Needed: the ground contact for each leg of a wearable chair, 60,000 a year.

Measure in mm from the point where the leg's axis meets the floor, x forward, z up the leg.

- The leg ends in a flat face at z 7.5. Its outline is a D, 18 wide, from a round back at x −14.8 to a flat front at x 11, and it continues upward.
- In the front, an opening 10.6 wide starts at a sill at z 11.5.
- On the low seat the leg leans 15° forward, on the high seat about 12°, and on both 2.5° inward. The same part serves left and right.
- Load 736 N at rest, 1,472 N when the wearer drops onto the seat.
- A link swings in front of the leg; stay below z 24 there.
- It must not skid on smooth floors or come off while walking, yet be replaceable by hand when worn. Rain and dust.

Grip and easy replacement point to natural rubber, compression moulded in one piece. The socket stays stretched by some 5%, and stretched natural rubber cracks in the ozone of outdoor air, so the compound needs antiozonant and wax.

The socket is 0.4 mm a side smaller than the leg and about 11 mm deep, so the foot holds by stretch. A tooth, 9 mm wide and 0.6 mm proud of the socket's wall, hooks over the sill in front and keeps it from being pulled off in walking.

The sole is cut at 15° to the leg's end face, so it lies flat fore and aft on the low seat; on the high seat its front edge stands about 1.7 mm off the floor until the rubber gives. It is set 0.5 mm above the nominal floor, because the inward lean drops one edge by about that much. The slope leaves some 4 mm of rubber under the front edge of the socket and over 10 mm at the back.

The foot widens to about 27 mm at the floor, which leaves some 610 mm² on the floor, without the grooves and the rounded edge, and keeps the pressure near 1.2 MPa at 736 N. Three cross grooves, 2 mm wide and 1 mm deep, form the tread.

The part in CadQuery (millimetres):

```python
"""Foot."""

import math
import cadquery as cq

LEAN = 15  # of the leg, forward
DRAFT = 0.6  # the socket's sides close in toward the back by this angle
LEG_BACK = -14.8
LEG_FRONT = 11
LEG_HALF = 9
LEG_FROM = 10.5
PLUG_END = 7.5
FOOT_ROWS = [(-7, -19.3, 17.5, 13.6, 9), (7.5, -18.9, 15, 12.9, 7), (10, -17.8, 13.8, 11.7, 5), (17, -17.2, 13.1, 11.1, 4), (18.5, -16.3, 12.2, 10.3, 3)]
FOOT_GRIP, FOOT_TOOTH = 0.4, 1  # a side; a tooth hooks over the leg's sill
SOLE_Z, TREAD_PITCH, TREAD_DEPTH = 0.5, 7, 1
LINK_HALF = 5


def polar(radius, angle, centre=(0, 0)):
    return (centre[0] + radius * math.cos(math.radians(angle)), centre[1] + radius * math.sin(math.radians(angle)))


def at(point, y=0):
    """A point of a side view, in space."""
    return (point[0], y, point[1])


def tangents(arcs):
    """The straights that join arcs (x, y, radius; counterclockwise if positive, 0 for a point): start, end and heading of each."""
    out = []
    for (x0, y0, r0), (x1, y1, r1) in zip(arcs, arcs[1:]):
        heading = math.degrees(math.atan2(y1 - y0, x1 - x0) - math.asin((r1 - r0) / math.hypot(x1 - x0, y1 - y0)))
        out.append((polar(r0, heading - 90, (x0, y0)), polar(r1, heading - 90, (x1, y1)), heading))
    return out


def wrap(before, after, radius):
    """The angle through which an arc turns from one heading to the next."""
    return (after - before) % 360 if radius > 0 else -((before - after) % 360)


def round_arcs(arcs, z):
    """The closed outline that runs round these arcs and points, at height z."""
    lines = tangents([*arcs, arcs[0]])
    outline = cq.Workplane("XY", origin=(0, 0, z)).moveTo(*lines[-1][1])
    for (x, y, r), (_, _, before), (start, end, after) in zip(arcs, lines[-1:] + lines, lines):
        if r:
            outline = outline.threePointArc(polar(r, before - 90 + wrap(before, after, r) / 2, (x, y)), start)
        outline = outline.lineTo(*end)
    return outline.close()


def d_section(z, back, front, half, draft=0.0, corner=0.0):
    """Round behind and flat in front; the sides close in toward the back by draft."""
    lean = math.radians(draft)
    r = (half * math.cos(lean) - (front - back) * math.sin(lean)) / (1 - math.sin(lean))
    corners = [(front - corner, side * (half - corner), corner) for side in (-1, 1)]
    return round_arcs([*corners, (back + r, 0, r)], z)


def floor_plane(height):
    """A plane parallel to the floor, in the leg's frame."""
    return cq.Plane(origin=at(polar(height, 90 + LEAN)), xDir=at(polar(1, LEAN)), normal=at(polar(1, 90 + LEAN)))


def make_foot():
    rows = [d_section(z, back, front, half, corner=corner).val() for z, back, front, half, corner in FOOT_ROWS]
    foot = cq.Workplane(obj=cq.Solid.makeLoft(rows, True))
    foot = foot.cut(cq.Workplane(floor_plane(SOLE_Z)).rect(100, 100).extrude(-50))
    foot = foot.faces("<Z").edges().fillet(1.2)
    tread = (
        cq.Workplane(floor_plane(SOLE_Z))
        .rarray(TREAD_PITCH, 1, 3, 1)
        .slot2D(18, 2, 90)
        .extrude(TREAD_DEPTH, taper=20)
    )
    socket = d_section(
        PLUG_END + 0.2, LEG_BACK + FOOT_GRIP, LEG_FRONT - FOOT_GRIP, LEG_HALF - FOOT_GRIP, DRAFT, 1
    ).extrude(20)
    ledge = LEG_FROM + 1.2
    tooth = (
        cq.Workplane("XZ")
        .polyline([(LEG_FRONT - FOOT_TOOTH, ledge), (LEG_FRONT, ledge), (LEG_FRONT, ledge + 4), (LEG_FRONT - FOOT_TOOTH, ledge + 1)])
        .close()
        .extrude(LINK_HALF - 0.5, both=True)
    )
    return foot.cut(tread).cut(socket).union(tooth)


result = make_foot()
```
